- Holds a car's steering wheel by its rim, at one end of a telescoping lock bar. 100,000 a year are needed.
- Rims are 28 to 40 mm thick and must slip in easily.
- Datum: x along the bar's axis. The hook continues a 12 mm round rod of hardened C45 at x = −80 and extends toward −x. The joint must carry the full load.
- A soft cover, 1.75 mm thick, goes round the hook from x = −68 nearly to its tip. The gap for the rim is what remains inside it.
- Load: 1.5 kN along x, pulling at the hook's crown.
- Car cabin, damp, frost to 80 °C.

With the cover on, the bar measures 15.5 mm. A 40 mm rim needs more than 55.5 mm between the centre lines of shank and leg. A 30 mm bend radius gives 60, and so a gap of about 44 mm. The bend stops at 172°, so the 56 mm leg flares and the mouth opens to about 52 mm.

I use the same 12 mm C45 bar as the rod, bent soft and then butt welded to it. The two are hardened and zinc plated together.

The pull lies 30 mm off the shank: 45 N m / 170 mm³ = 265 MPa, plus 13 MPa of tension. The inside of the bend sees somewhat more, still far below the hardened steel's yield.

Both ends have a 1 mm chamfer. Counting only the 10 mm face inside it, the joint sees about 480 MPa. It lies 52 mm from the bend, in straight bar and under the cover.

The model, in OpenSCAD:

```openscad
// Hook.

$fn = 96;

ROD_D = 12;
ROD_CHAMFER = 1;
WELD_X = -80;  // under the sleeve
WHEEL_BEND_X = -132;
WHEEL_R = 30;
WHEEL_ANGLE = 172;
WHEEL_LEG = 56;

eps = 0.01;

// Straight rod along z, chamfered at its far end.
module rod(length) {
    r = ROD_D / 2;
    rotate_extrude()
        polygon([
            [0, -eps],
            [r, -eps],
            [r, length - ROD_CHAMFER],
            [r - ROD_CHAMFER, length],
            [0, length]
        ]);
}

// A J: along x, round toward -z, and back.
module hook(start_x, bend_x, radius, angle, leg) {
    translate([bend_x, 0, -radius])
        rotate([90, 0, 0])
            rotate(90) {
                translate([radius, 0, 0])
                    rotate([90, 0, 0])
                        rod(start_x - bend_x);

                rotate_extrude(angle = angle)
                    translate([radius, 0])
                        circle(d = ROD_D);

                rotate(angle)
                    translate([radius, 0, 0])
                        rotate([-90, 0, 0])
                            rod(leg);
            }
}

hook(WELD_X, WHEEL_BEND_X, WHEEL_R, WHEEL_ANGLE, WHEEL_LEG);
```
